Behind each wheel opening in a vehicle's steel skirt there is a box that keeps dirt and fingers out of the inside. Needed: the wall that runs over and down beside the wheel.

Datums are the axle and the skirt's inner face.

- Skirt opening: an arch of 100 mm radius about the axle, with straight sides down to 63 mm below it.
- A 2 mm steel back plate of the same outline closes the box. Its rear face is 53 mm behind the skirt's inner face, and it fits inside this wall.
- The tyre is 176 mm in diameter and moves up and down by 5.5 mm.
- Frame plates stand 104 mm ahead of and behind the axle. A ledge lies 110 mm above it.
- Thrown grit and water; no load beyond a kick.
- 400 a year.

The wall has one section all along, so it is a flat strip bent round the wheel: half a turn at 100 mm inside radius, then two straight legs to 63 mm below the axle. The inside matches the skirt's opening, so no step catches dirt. With the tyre at 88 mm radius and 5.5 mm up, 6.5 mm remain.

Sheet of 2 mm puts the outside at 102 mm. That leaves 2 mm to the frame plates, where 4 mm sheet would touch. It also matches the back plate, which suits the weld. The material is S235, like its neighbours.

The strip is 53 mm wide, from the skirt to the back plate's rear face. Its length is π × 101 + 2 × 63 = 443 mm. It is laser-cut, rolled and tumbled to take off the sharp edges. Coating follows after welding, so the seams are covered too.

CAD program (FreeCAD, mm):

```python
"""Arch liner. The axle is at x = y = 0, with y up; z = 0 is the back plate's rear face and z = 53 the skirt's inner face."""

import FreeCAD as App
import Part
from FreeCAD import Vector

SKIN = 2
SKIRT_Z = 25
ARCH_R = 100
ARCH_DEPTH = 55
TYRE_D = 176
AXLE_Z = TYRE_D / 2


def arch(r, rise=0):
    """The sketch of an arch about the axle, down to the skirt's lower edge."""
    sides = Part.makePolygon([
        Vector(-r, rise, 0),
        Vector(-r, SKIRT_Z - AXLE_Z, 0),
        Vector(r, SKIRT_Z - AXLE_Z, 0),
        Vector(r, rise, 0),
    ])
    top = Part.Arc(Vector(r, rise, 0), Vector(0, r + rise, 0), Vector(-r, rise, 0)).toShape()
    return Part.Face(Part.Wire(sides.Edges + [top]))


liner = arch(ARCH_R + SKIN).extrude(Vector(0, 0, ARCH_DEPTH - SKIN))
liner = liner.cut(arch(ARCH_R).extrude(Vector(0, 0, ARCH_DEPTH - SKIN)))

result = liner
Part.show(result)
```
